The ankle of a walking exoskeleton stands beside the wearer's foot. This bracket ties it to the edge of the foot plate and lets the foot tilt sideways by 15° each way, then stops it.

Datum: the floor, at the plate's outer edge beside the ankle.
- Tilt pin: 8 mm diameter, fore and aft, 45 mm up and 15 mm outboard.
- The ankle block on that pin is 32 mm long. Its underside has two flats, each 9 mm from the pin axis, which lie level at the two ends of the tilt.
- Plate edge: from 2 to 10 mm up, with M4 threads 6 mm up, at the middle and 34 mm to front and rear.
- Other brackets begin 56 mm to front and rear.
- Loads: 170 N down from the frame, 60 N fore and aft.
- It must not drag on the floor. Four a year.

The pin needs support on both sides of the block, so two posts stand 32.2 mm apart, each 10 mm thick and 26 mm wide. With 60 N at 23 mm above the base, a post bends at about 3 MPa.

The stops need level faces 9 mm below the pin. A ledge 5 mm wide on each post, 36 mm above the floor, catches the ends of the block's flats. Between the ledges the bracket is open down to 22 mm.

The base is 84 mm long, to take the three screws, and stays 1.5 mm off the floor while the foot is flat. M4 × 12 cap screws have 4 mm under their heads and reach 8 mm into the plate. The frame's weight acts 15 mm outboard and 4 mm is the screws' lever on the plate edge: 170 × 15 / 4 / 3 = about 210 N a screw.

The posts reach 26 mm outboard of the sole. A base as deep as that, 1.5 mm up, would drag once the foot rolls outward by just over 3°. So below 10 mm it is cut away to a 4 mm flange against the plate edge. The screw heads now come down first, 8 mm out and 2.5 mm up: atan(2.5 / 8) = 17°, which is past the ankle's 15°. Beside the screw holes 70 mm of flange is left, and it bends at 170 × 15 × 6 / (70 × 4²) = about 14 MPa.

The brackets to front and rear reach 20 mm out, 1 mm up, and would land at about 3°. Their designer is asked to clear 15° too.

It is milled in one piece from 6061-T6, so that both pin bores are cut in line.

The part in FreeCAD (millimetres):

```python
"""Foot bracket. Two posts for the inversion pin, with ledges for the keel. Origin on the floor, at the foot plate's edge; y is up and z outboard."""

import FreeCAD as App
import Part
from FreeCAD import Vector

CLEARANCE = {3: 3.4, 4: 4.5, 5: 5.5, 6: 6.6}
LEAD_IN = 0.5
END_PLAY = 0.1
ANKLE_Z = 75
ROLL_DOWN = 30
ARM_X = 170
KNEE_X = ARM_X + 28
BAR_T = 10
ANKLE_X = KNEE_X + BAR_T / 2
ANKLE_PIN_D = 8
BLOCK_W = 32
KEEL_R = 9
POST_T, POST_UP, LEDGE, BRACKET_L, BRACKET_T, BRACKET_TOP_Z, BRACKET_FOOT_Z = 10, 9, 5, 84, 26, 22, 1.5
BRACKET_SCREWS_Y = (-34, 0, 34)
FOOT_X = KNEE_X - 10
SOLE_T = 2
FOOT_T = 8


def mirrored(*half):
    """The corners of a face that is symmetric about y, from its right half."""
    return [*half, *[(-x, y) for x, y in half[::-1] if x]]


def drill(d, depth, origin, normal):
    return Part.makeCylinder(d / 2, depth, origin, -normal)


def seat(d, depth, origin, normal):
    """A bore with a lead-in."""
    lead_in = Part.makeCone(d / 2 + LEAD_IN, d / 2, LEAD_IN, origin, -normal)
    return drill(d, depth, origin, normal).fuse(lead_in)


ROLL_Z = ANKLE_Z - ROLL_DOWN
POST_IN = BLOCK_W / 2 + END_PLAY
POST_OUT = POST_IN + POST_T
EDGE_SCREW_Z = SOLE_T + FOOT_T / 2
BRACKET_SEAT = 4  # the flange under the screws' heads
STEP_Z = SOLE_T + FOOT_T  # below this only the flange is left, so that the foot can roll outward

ledge = ROLL_Z - KEEL_R
corners = mirrored((BRACKET_L / 2, BRACKET_FOOT_Z), (BRACKET_L / 2, BRACKET_TOP_Z), (POST_OUT, BRACKET_TOP_Z), (POST_OUT, ROLL_Z + POST_UP),
                   (POST_IN, ROLL_Z + POST_UP), (POST_IN, ledge), (POST_IN - LEDGE, ledge), (POST_IN - LEDGE, BRACKET_TOP_Z))
profile = Part.makePolygon([Vector(x, y, 0) for x, y in corners + corners[:1]])
bracket = Part.Face(profile).extrude(Vector(0, 0, BRACKET_T))
bracket = bracket.cut(seat(ANKLE_PIN_D, 2 * POST_OUT, Vector(POST_OUT, ROLL_Z, ANKLE_X - FOOT_X), Vector(1, 0, 0)))
bracket = bracket.cut(Part.makeBox(2 * BRACKET_L, STEP_Z, BRACKET_T, Vector(-BRACKET_L, 0, BRACKET_SEAT)))
for x in BRACKET_SCREWS_Y:
    bracket = bracket.cut(drill(CLEARANCE[4], BRACKET_SEAT, Vector(x, EDGE_SCREW_Z, BRACKET_SEAT), Vector(0, 0, 1)))

result = bracket.removeSplitter()
Part.show(result)
```
